When a pole of a ship's circuit breaker opens, the arc's rear foot has to leave the fixed arcing tip and climb into the chute above, where notched steel plates split the arc; the runner that leads it there is needed 3,000 times a year. Measured from the upper front edge of the copper block that carries it, the block's top is 20 mm wide and 16 mm deep with an M5 thread 11 mm behind the edge, and the tip's face lies 3 mm in front and its top 2 mm below. The last plate's rear face is 9 mm in front, the plates stand from 34 to 119 mm up with their notches ending at 82 mm, the chute's opening is 59.6 mm wide and ends 6.8 mm behind the edge, and baffles begin at 125 mm; currents reach 100 kA for some milliseconds.

The arc stands on this part while it moves, which speaks for steel: it melts at about 1,500 °C where copper melts at 1,083 °C. But the arc's whole current also runs up the strip's 45.6 mm², and steel resists it eight times as much as copper does: at 100 kA a steel strip of this size heats to melting in about 2.6 ms, too soon for a current that lasts some milliseconds. So the runner is bare copper, which carries 100 kA through a half wave of 10 ms and reaches about 420 °C. The arc's foot will burn copper sooner than steel, so the runner will have to be changed more often. A strip 24 mm wide is laser-cut from 1.9 mm copper sheet, folded once and left bare.

The foot lies on the copper block under one M5 screw, so a burnt runner can be changed without touching the brazed contact. The upright's face stands 1 mm in front of the block, so it overhangs the block's edge. The arc climbs from the tip onto a rounded bend, and the tip still stands 2 mm farther forward, so the contacts touch there and not on the runner.

The upright runs parallel to the splitter plates, 8 mm behind the last one, and acts as the end of the stack. It is 95 mm high. That is 13 mm above the ends of the notches, so the arc's foot can climb as far as its middle is drawn in, and still 30 mm below the baffles.

The model, in FreeCAD:

```python
"""Arc runner, of bare copper: steel of this section would melt in 2.6 ms at 100 kA."""

import FreeCAD as App
import Part
from FreeCAD import Vector
from math import cos, radians, sin

BOX_T = 1.9
CLEAR = {3: 3.4, 4: 4.5, 5: 5.5, 6: 6.6, 8: 9, 10: 11}
RUNNER_SCREW_Y = 11
RUNNER_W = 24


def point(y, z):
    return Vector(-RUNNER_W / 2, y, z)


def polar(r, angle, centre):
    return point(centre[0] + r * cos(radians(angle)), centre[1] + r * sin(radians(angle)))


# Section of a bent sheet; the inside radius is one thickness
back, end, top = -1, 16, 95
inner, outer = BOX_T, 2 * BOX_T
bend = (back + outer, outer)

section = Part.Wire([
    Part.LineSegment(point(back, top), point(back, outer)).toShape(),
    Part.Arc(point(back, outer), polar(outer, 225, bend), point(bend[0], 0)).toShape(),
    Part.LineSegment(point(bend[0], 0), point(end, 0)).toShape(),
    Part.LineSegment(point(end, 0), point(end, BOX_T)).toShape(),
    Part.LineSegment(point(end, BOX_T), point(bend[0], BOX_T)).toShape(),
    Part.Arc(point(bend[0], BOX_T), polar(inner, 225, bend), point(back + BOX_T, outer)).toShape(),
    Part.LineSegment(point(back + BOX_T, outer), point(back + BOX_T, top)).toShape(),
    Part.LineSegment(point(back + BOX_T, top), point(back, top)).toShape(),
])
runner = Part.Face(section).extrude(Vector(RUNNER_W, 0, 0))

hole = Part.makeCylinder(CLEAR[5] / 2, BOX_T + 2, Vector(0, RUNNER_SCREW_Y, -1))

result = runner.cut(hole)
Part.show(result)
```
